- Holds and guards the four power pins on top of a servo motor, and lets the plug on one way only.
- Datum: centre of the socket's underside; z up, x along the row of pins.
- Pins: round, 1.0 mm, at x −4.8, −1.6, 1.6 and 4.8. The first three end at z 7.6; the last, earth, ends at z 8.2.
- Resin is moulded round the socket up to z 1.4.
- Bought plug: a chamber 12.5 × 6.3 mm with its roof at z 9.0. A rib, 2.5 mm along x and 1.3 across, fills the chamber's +x, +y corner down to z 2.2. A tongue 3.1 mm thick comes down the middle to z 3.6; its contacts start there.
- 200 V class, 2.8 A peak, near 110 °C.
- Yearly need: 100,000.

Live pins near 110 °C call for a flame-retardant insulator, so the socket is moulded in PBT-GF30 V0.

A floor 12.2 × 6 mm and 3 mm thick grips the pins in six-sided holes, 0.98 mm across the flats. It ends 0.6 mm below the plug's tongue. Two walls, 1.3 mm thick, rise to 8.4 mm. They stand 0.2 mm above the earth pin and 0.8 mm above the others, so they guide the plug before a contact touches. The 3.4 mm between them takes the tongue with 0.15 mm on each side, and their outer top edges have 0.6 mm lead-ins.

One wall is 2.5 mm shorter, and the plug's rib fills its place. Turned round, the rib lands on the full wall at 8.4 mm. The contacts, 1.4 mm further up in the plug, then stop 1.6 mm above the earth pin.

The model, in build123d:

```python
"""Power socket."""

from build123d import *

LEAD_IN = 0.3
MOULD_DRAFT = 0.6
PIN_D = 1
PIN_PITCH = 3.2
PIN_X = -8.4
PIN_FIT = 0.02
SOCKET_W, SOCKET_L, SOCKET_Y, SOCKET_H, SOCKET_KEY = 12.2, 6, 21.8, 3, 2.5
SOCKET_WALL = 1.3
SOCKET_TOP = 30.2
SOCKET_LEAD_IN = 0.6
PIN_XS = [PIN_X + (k - 1.5) * PIN_PITCH for k in range(4)]


def across(z):
    """The level plane at height z."""
    return Plane.XY.offset(z)


def drafted(outline, z_from, z_to, angle, tip_r=0):
    """The outline at z_from, drawn out to z_to and narrowing by the draft angle; tip_r rounds its far end."""
    with BuildPart() as p:
        extrude(across(z_from) * outline, z_to - z_from, dir=(0, 0, 1))
        draft(p.faces() - p.faces().filter_by(Plane.XY), across(z_from), angle if z_to > z_from else -angle)
        if tip_r:
            fillet(p.faces().sort_by(Axis.Z)[-(z_to > z_from)].edges(), tip_r)
    return p.part


def pin_seat(d, fit):
    """Six flats grip a round pin, and what they yield goes into the corners, so the plastic round it isn't stretched."""
    with BuildSketch() as s:
        RegularPolygon((d - fit) / 2, 6, major_radius=False)
    return s.sketch


def socket_outline(grow=0):
    """One wall is shorter, and a rib in the plug fills its place: turned round, the plug stops on the other wall before a contact touches."""
    with BuildSketch() as s:
        Rectangle(SOCKET_W + 2 * grow, SOCKET_L + 2 * grow)
        with Locations((SOCKET_W / 2 - SOCKET_KEY + grow, SOCKET_L / 2 - SOCKET_WALL + grow)):
            Rectangle(SOCKET_W, SOCKET_L, align=Align.MIN, mode=Mode.SUBTRACT)
    return s.sketch


def socket_block():
    """A floor, and two walls that stand higher than the pins: they guard them, and guide the plug before it touches them."""
    with BuildSketch() as walls:
        add(socket_outline())
        Rectangle(SOCKET_W, SOCKET_L - 2 * SOCKET_WALL, mode=Mode.SUBTRACT)
    with BuildPart() as p:
        extrude(socket_outline(), SOCKET_H)
        add([drafted(wall, SOCKET_H, SOCKET_TOP - SOCKET_Y, MOULD_DRAFT) for wall in walls.faces()])
        chamfer([e for e in p.edges().group_by(Axis.Z)[-1] if abs(e.center().Y) > SOCKET_L / 2 - SOCKET_WALL + LEAD_IN], SOCKET_LEAD_IN)
    return p.part


with BuildPart() as p:
    add(socket_block())
    with BuildSketch():
        with GridLocations(PIN_PITCH, 0, len(PIN_XS), 1):
            add(pin_seat(PIN_D, PIN_FIT))
    extrude(amount=SOCKET_H, mode=Mode.SUBTRACT)

result = p.part
```
